- Lower half of a quadcopter's folding arm: covers wires and motor, lands on the floor, and keeps the propeller off walls.
- Datum: craft's centre on the floor, x out along the arm, z up; mm.
- Upper half: seam z 11.5, dropping to 10.2 from x 83 and to 9.1 from x 94.5; 3.1 bosses for 1.4 screws at x 30.8, 59.6 and 92.9.
- Motor: 7 diameter at x 81.1, rear end z 3.5, leads leaving there; to be pressed upward.
- Gear carrier: underside z 11.5, to be propped at (85.6, ±2.5).
- Rotor shaft: turns at x 88, lower end z 7.5, with a collar 3.2 across from z 8.2 to 11.
- Propeller: 100 across, at x 88, z 28.
- Body's tongue: top z 9.6, ending at x 33.5.
- Lock collar: lower bar's top z 6.4, 3.8 long from x 30.3; slides out 4.3 and must click at both ends.
- Lamp: 3 diameter at x 68.5, looking down.
- A fall gives 8 N upward at x 131.
- 400,000 a year.

The fall sizes the rails. They leave the ring round the motor at x 92, where the moment is 8 x 39 = 312 N mm. Two rails, 2.2 mm wide and 3.3 mm deep, make 8.0 mm³, so the stress is 39 MPa against about 42 for ABS at yield. The same force on the very tip would give 60 MPa and bend them for good; I accept that to keep the rails slim.

They end at x 152, 14 mm beyond the blade, joined by a crossbar.

Moulding the whole underside in one piece lets the lock's spring come free: a finger 3 mm wide in a slotted opening, its tooth 0.6 mm deep in the collar's path. The flank toward the locked collar slopes 25°, the one toward the parked collar 55°.

The foot reaches the floor. Its ledges carry small ridges that crush against the motor's rim and hold it up, and windows in its sides give the leads room to turn. The ridges are 0.5 mm high, which puts their tops 0.2 above the motor's rear end: that much can crush. At 0.34 mm they would have only 0.04, less than the motor's length varies, and might leave the motor loose. They are 1.1 mm wide at the base, and their 45° sides leave a crest of 0.1 mm, which gives way easily.

CAD program (build123d, mm):

```python
"""Guard. The arm's whole lower shell: channel with the lock's finger, yoke, motor cover, foot and rails."""

from math import radians, tan
from build123d import *

ARC = "arc"  # marks the middle point of an arc in an outline
SIDES = (-1, 1)
WALL = 1
DRAFT, LEAST_DRAFT = 1, 0.6
PLAY = 0.1
BLEND = 0.3
ROTOR_X = 88
CLEAR_D = 1.6
BOSS_D, WELL_D, WELL_BOSS_D = 3.1, 3, 5.2
SEAT = 1  # the floor under a screw's head
SPIGOT = 0.5  # a boss enters the other half this far
MODULE = 0.3
PINION_TEETH, GEAR_TEETH = 9, 37
MOTOR_OFFSET = MODULE * (PINION_TEETH + GEAR_TEETH) / 2
MOTOR_X = ROTOR_X - MOTOR_OFFSET
MOTOR_D = 7
MOTOR_LEDGE, CRUSH_RIDGE = 3.2, (0.55, 0.5)  # a ridge on each ledge in the foot, half width and height as moulded, clamps the can against the deck; its top 0.2 crushes
CARRIER_Z = 11.5
CARRIER_POST = (85.6, 2.5, 1.4)  # x, y and diameter of the guard's posts under the carrier
SEAM_Z = 11.5
RAIL_Z, RAIL_TOP = 7.5, 10.2
SEAM = ((26, SEAM_Z), (74, SEAM_Z), (78.5, 11.2, ARC), (83, RAIL_TOP), (93.5, RAIL_TOP), (94.5, 9.1), (99, 9.1))  # x, z
ROOT_HALF = 3.8
BLOCK_X, BULGE_X, BEAM_X = 30.5, 38.5, 46
BLOCK = (4.8, 18.1, 19)
FLANGE_HALF = 3.8
POD_TOP = 23
POD_ROWS = ((9, 8.7, 71.4, 3.9), (12.5, 8.6, 72.4, 3.75), (16, 8.3, 73.5, 3.55), (19.5, 7.85, 74.8, 3.35), (POD_TOP, 7.2, 76.2, 3.1))  # z, radius, inner end's x and half width
ARM_SCREWS = ((30.8, 10.9), (59.6, 10), (92.9, 10))  # x, height of the head's seat
GUARD_X, STEP_X = 63.5, 34.2
TONGUE_Z, TONGUE_TOP = 6.5, 9.6
COVER_Z = 8.8
COVER_ROWS = (  # x, half width at the seam and at the bottom, bottom
    (26.5, ROOT_HALF, 3.7, TONGUE_TOP), (BLOCK_X - PLAY, ROOT_HALF, 3.7, TONGUE_TOP), (BLOCK_X, BLOCK[0], 4.7, TONGUE_TOP), (STEP_X, BLOCK[0], 4.7, TONGUE_TOP),
    (STEP_X + PLAY, BLOCK[0], 4.55, TONGUE_Z), (BULGE_X - PLAY, BLOCK[0], 4.55, TONGUE_Z), (BULGE_X, 5.6, 4.6, TONGUE_Z), (41.5, 5.5, 4.2, 7.4),
    (BEAM_X, FLANGE_HALF, 3.2, COVER_Z), (GUARD_X + 0.5, FLANGE_HALF, 3.2, COVER_Z))
COVER_FLOOR = 10
COVER_ROOM_ROWS = ((25.5, 2.7, 2.6, 10.7), (35.2, 2.7, 2.6, 10.7), (35.4, 3.7, 3.5, 7.5), (38.5, 3.7, 3.5, 7.5), (41.5, 3.7, 3.3, 8.5), (BEAM_X, 2.7, 2.5, COVER_FLOOR), (GUARD_X + 1.5, 2.7, 2.5, COVER_FLOOR))
WELL_WEB = (1.8, 2.9)  # half sizes: it joins each screw well fully to the channel's walls
COVER_NOTCHES, NOTCH_W, NOTCH_DEPTH = (51.5, 55.8), 2.2, 0.2
FINGER_HALF, FINGER_SLOT, FINGER_TIP, FINGER_ROOT = 1.5, 1, 33.65, 45.5
FINGER_GROOVE, FINGER_GROOVE_HALF = ((40.4, 4), (47.4, 4), (47.4, 8.1), (43.3, 8.1), (40.4, 5.8)), 0.45
TOOTH_Z = 5.8  # its flank slopes 25 degrees toward the locked collar, and 55 toward the parked one
FINGER = ((FINGER_TIP, 7.5), (FINGER_TIP, 6.45), (35.05, TOOTH_Z), (35.15, TOOTH_Z), (35.65, 6.5), (38.6, 6.5), (38.7, 4.6), (39.6, 4.6), (43.5, 7.8), (49, 7.8),
          (49.5, 9.6), (46.5, 9.6), (45.5, 9.4), (42.5, 9), (39, 7.7))
YOKE_X, KINK_X, TIP_X, TIP_Z = 72, 131, 152, 26.5
GUARD_HALF, GUARD_TOP, RAIL_W, RAIL_FOOT_W = 9.5, 12, 2.3, 2.1
RAIL_ROOT = ((83, RAIL_Z + 0.2), (88, 6.9), (97, 6.9), (118, RAIL_Z), (KINK_X, RAIL_Z))  # x, bottom: deepest where a knock on the tip bends it most
RAIL_ROWS = ((KINK_X, RAIL_Z, RAIL_TOP), (136, 9.8, 12.6), (141, 13.1, 16.2), (146, 17.5, 21), (149.5, 21.3, 25), (151.7, 24.2, 26.3))  # x, bottom, top
CROSSBAR = ((149.6, 24.8), (150.1, TIP_Z), (TIP_X, TIP_Z), (TIP_X, 24.3), (150.7, 23.8))
RAIL_PIPS, PIP = (104, 129), (1.2, 0.3)  # x; diameter and height
YOKE = ((GUARD_X, 5), (YOKE_X, 6.3), (82.5, GUARD_HALF), (92, GUARD_HALF))
PAN = ((YOKE_X, 3.8), (80, 7), (85, 7.1), (93.5, 5.8), (95.4, 2.8))
PAN_Z, PAN_SLOPE = 5.6, 20
GUARD_ROOM = ((GUARD_X + WALL, 3.6), (72.5, 3.6), (84.5, 6.8), (91.5, 6.6), (94.6, 2.6))
PAN_ROOM = ((74.5, 2.9), (80.4, 5.3), (85, 5.4), (91.5, 4.5))
FOOT_D, FOOT_HALF, FOOT_WINDOW = 9.3, 3.9, (4.8, 9.8)
LAMP_X = 68.5
LAMP_Z = 11.4
LAMP_D = 3


def figure(points, place):
    """A flat face through points (u, v), which place() sets in space."""
    spots, edges, k = [Vector(place(*p[:2])) for p in (*points, points[0])], [], 0
    while k < len(points):
        arc = ARC in points[(k + 1) % len(points)]
        edges.append(Edge.make_three_point_arc(*spots[k:k + 3]) if arc else Edge.make_line(*spots[k:k + 2]))
        k += 1 + arc
    return Face(Wire(edges))


def about_u(half):
    """An outline from its half on one side of the first axis."""
    return (*half, *((u, -v, *arc) for u, v, *arc in reversed(half) if v))


def about_v(half):
    """An outline from its half on one side of the second axis."""
    return (*half, *((-u, v, *arc) for u, v, *arc in reversed(half) if u))


def oblong(half_u, half_v, u=0, v=0):
    return (u - half_u, v - half_v), (u + half_u, v - half_v), (u + half_u, v + half_v), (u - half_u, v + half_v)


def plan(points, z, way=1):
    """A level face that looks up (1) or down (-1)."""
    face = figure(points, lambda x, y: (x, y, z))
    return face if face.normal_at().Z * way > 0 else -face


def disc(x, y, z, diameter, way=1):
    return Face(Wire.make_circle(diameter / 2, Plane((x, y, z), z_dir=(0, 0, way))))


def flanks(points, half, base, y=0, draft=DRAFT):
    """The two side faces of a rib with the outline (x, z), which is 2 * half thick at the height base and thinner above."""
    return [figure(points, lambda x, z: (x, y + s * (half - (z - base) * tan(radians(draft))), z)) for s in SIDES]


def under(line, reach=40):
    """All that lies under a line of points (x, z)."""
    with BuildPart() as space:
        extrude(figure((*line, (line[-1][0], -reach), (line[0][0], -reach)), lambda x, z: (x, 0, z)), amount=reach, both=True)
    return space.part


def trough(x, half, bottom_half, bottom, top=SEAM_Z):
    """A section of the guard's inner end."""
    return figure(about_v(((half, top), (bottom_half, bottom))), lambda y, z: (x, y, z))


def screw_well(x, y, seat, bottom):
    """What a screw's head, its shank and the other half's boss take out of a well."""
    with BuildPart() as well:
        extrude(disc(x, y, bottom, WELL_D + 0.1), amount=seat - bottom, taper=LEAST_DRAFT)
        extrude(disc(x, y, seat, CLEAR_D), amount=SEAT)
        extrude(disc(x, y, seat + SEAT, BOSS_D + PLAY), amount=SPIGOT + 0.2)
    return well.part


def finger_slot():
    """The opening in the guard's floor in which the lock's spring finger lies."""
    start = FINGER_TIP - 0.25
    with BuildPart() as slot:
        extrude(plan(oblong((FINGER_ROOT - start) / 2, FINGER_HALF + FINGER_SLOT, (FINGER_ROOT + start) / 2), SEAM_Z + 1, -1), amount=SEAM_Z + 1 - 6)
    return slot.part


def cover_room():
    with BuildPart() as room:
        loft([trough(*row, SEAM_Z + 0.5) for row in COVER_ROOM_ROWS], ruled=True)
    return room.part


def arm_cover():
    """The guard's inner end, before it is hollowed."""
    _, half, bottom_half, bottom = COVER_ROWS[-1]
    with BuildPart() as cover:
        loft([trough(*row) for row in COVER_ROWS], ruled=True)
        for x in COVER_NOTCHES:
            with BuildPart(mode=Mode.SUBTRACT):
                extrude(plan(oblong(NOTCH_W / 2, 5, x), COVER_Z), amount=SEAM_Z - COVER_Z, taper=3 * DRAFT)
                loft([trough(x + s * NOTCH_W, half - NOTCH_DEPTH, bottom_half - NOTCH_DEPTH, bottom + NOTCH_DEPTH) for s in SIDES], mode=Mode.SUBTRACT)
    return cover.part


def rail_section(x, bottom, top, side):
    y = side * (GUARD_HALF - RAIL_W / 2)
    return figure(((y - RAIL_FOOT_W / 2, bottom), (y + RAIL_FOOT_W / 2, bottom), (y + RAIL_W / 2, top), (y - RAIL_W / 2, top)), lambda v, z: (x, v, z))


def guard_room():
    """The hollow of channel, yoke and pan, the motor's seat, and the shaft through the foot's sides in which the motor leads turn round."""
    top = GUARD_TOP
    with BuildPart() as room:
        extrude(plan(about_u(GUARD_ROOM), top, -1), amount=top - RAIL_Z - WALL, taper=DRAFT)
        add(under(((GUARD_X, COVER_FLOOR), (GUARD_X + 2, COVER_FLOOR), (YOKE_X + 1.5, RAIL_Z + WALL))), mode=Mode.SUBTRACT)
        add(cover_room())
        extrude(plan(about_u(PAN_ROOM), RAIL_Z + WALL, -1), amount=RAIL_Z - PAN_Z, taper=DRAFT)
        extrude(disc(MOTOR_X, 0, RAIL_Z, MOTOR_D + 0.3, -1), amount=RAIL_Z - MOTOR_LEDGE, taper=DRAFT)
        extrude(plan(oblong(FOOT_WINDOW[0] / 2, FOOT_WINDOW[1] / 2, MOTOR_X), WALL), amount=RAIL_Z, taper=-DRAFT)
    return room.part


top = GUARD_TOP
with BuildPart() as guard:
    # yoke and ring under the pod, cut to the seam
    extrude(plan(about_u(YOKE), top, -1), amount=top - RAIL_Z, taper=2 * DRAFT)
    add(under(((GUARD_X - 1, COVER_Z), (GUARD_X + 0.5, COVER_Z), (YOKE_X, RAIL_Z))), mode=Mode.SUBTRACT)
    extrude(disc(ROTOR_X, 0, top, 2 * POD_ROWS[0][1], -1), amount=top - RAIL_Z, taper=4 * DRAFT)
    add(under(SEAM), mode=Mode.INTERSECT)
    extrude(plan(about_u(PAN), RAIL_Z, -1), amount=RAIL_Z - PAN_Z, taper=PAN_SLOPE)
    with BuildPart() as foot:
        extrude(disc(MOTOR_X, 0, PAN_Z, FOOT_D, -1), amount=PAN_Z, taper=DRAFT)
        fillet(foot.edges().sort_by(Axis.Z)[0], 2 * BLEND)
        extrude(plan(oblong(FOOT_D, FOOT_HALF, MOTOR_X), 0), amount=PAN_Z, taper=-DRAFT, mode=Mode.INTERSECT)
    for s in SIDES:
        loft([rail_section(x, bottom, RAIL_TOP, s) for x, bottom in RAIL_ROOT], ruled=True)
        loft([rail_section(*row, s) for row in RAIL_ROWS])
        for x in RAIL_PIPS:
            extrude(disc(x, s * (GUARD_HALF - RAIL_W / 2), RAIL_TOP, PIP[0]), amount=PIP[1], taper=30)
    loft(flanks(CROSSBAR, GUARD_HALF + 0.05, TIP_Z, draft=-DRAFT))
    add(arm_cover())
    add(guard_room(), mode=Mode.SUBTRACT)
    # spring finger: its tooth clicks behind the collar at both ends of the travel
    add(finger_slot(), mode=Mode.SUBTRACT)
    loft(flanks(FINGER, FINGER_HALF, COVER_Z, draft=-DRAFT))
    loft(flanks(FINGER_GROOVE, FINGER_GROOVE_HALF, TONGUE_Z), mode=Mode.SUBTRACT)
    # posts that hold the carrier up, and ridges that hold the motor up
    x, y, d = CARRIER_POST
    for s in SIDES:
        extrude(disc(x, s * y, PAN_Z + 0.5, d + 0.2), amount=CARRIER_Z - PAN_Z - 0.5, taper=DRAFT)
        extrude(plan(oblong(0.7, CRUSH_RIDGE[0], MOTOR_X + s * (MOTOR_D / 2 - 0.25)), MOTOR_LEDGE), amount=CRUSH_RIDGE[1], taper=45)
    # lamp sleeve
    extrude(disc(LAMP_X, 0, COVER_Z, LAMP_D + 2 * WALL + 0.3), amount=LAMP_Z - COVER_Z, taper=DRAFT)
    extrude(disc(LAMP_X, 0, RAIL_Z, LAMP_D + 0.4), amount=1.4, mode=Mode.SUBTRACT)
    extrude(disc(LAMP_X, 0, RAIL_Z, LAMP_D + PLAY), amount=LAMP_Z - RAIL_Z, mode=Mode.SUBTRACT)
    # screw wells
    for x, seat in ARM_SCREWS[:2]:
        extrude(disc(x, 0, TONGUE_TOP + 0.2, WELL_BOSS_D), amount=seat + SEAT + SPIGOT - TONGUE_TOP - 0.2, taper=DRAFT)
        extrude(plan(oblong(*WELL_WEB, x), COVER_FLOOR), amount=SEAM_Z - COVER_FLOOR, taper=DRAFT)
        add(screw_well(x, 0, seat, COVER_Z - 0.2), mode=Mode.SUBTRACT)
    x, seat = ARM_SCREWS[-1]
    for height, way in ((seat + SEAT + SPIGOT - RAIL_Z, 1), (RAIL_Z - PAN_Z, -1)):
        extrude(disc(x, 0, RAIL_Z, WELL_BOSS_D, way), amount=height, taper=LEAST_DRAFT)
    add(screw_well(x, 0, seat, PAN_Z - 0.2), mode=Mode.SUBTRACT)

result = guard.part
```
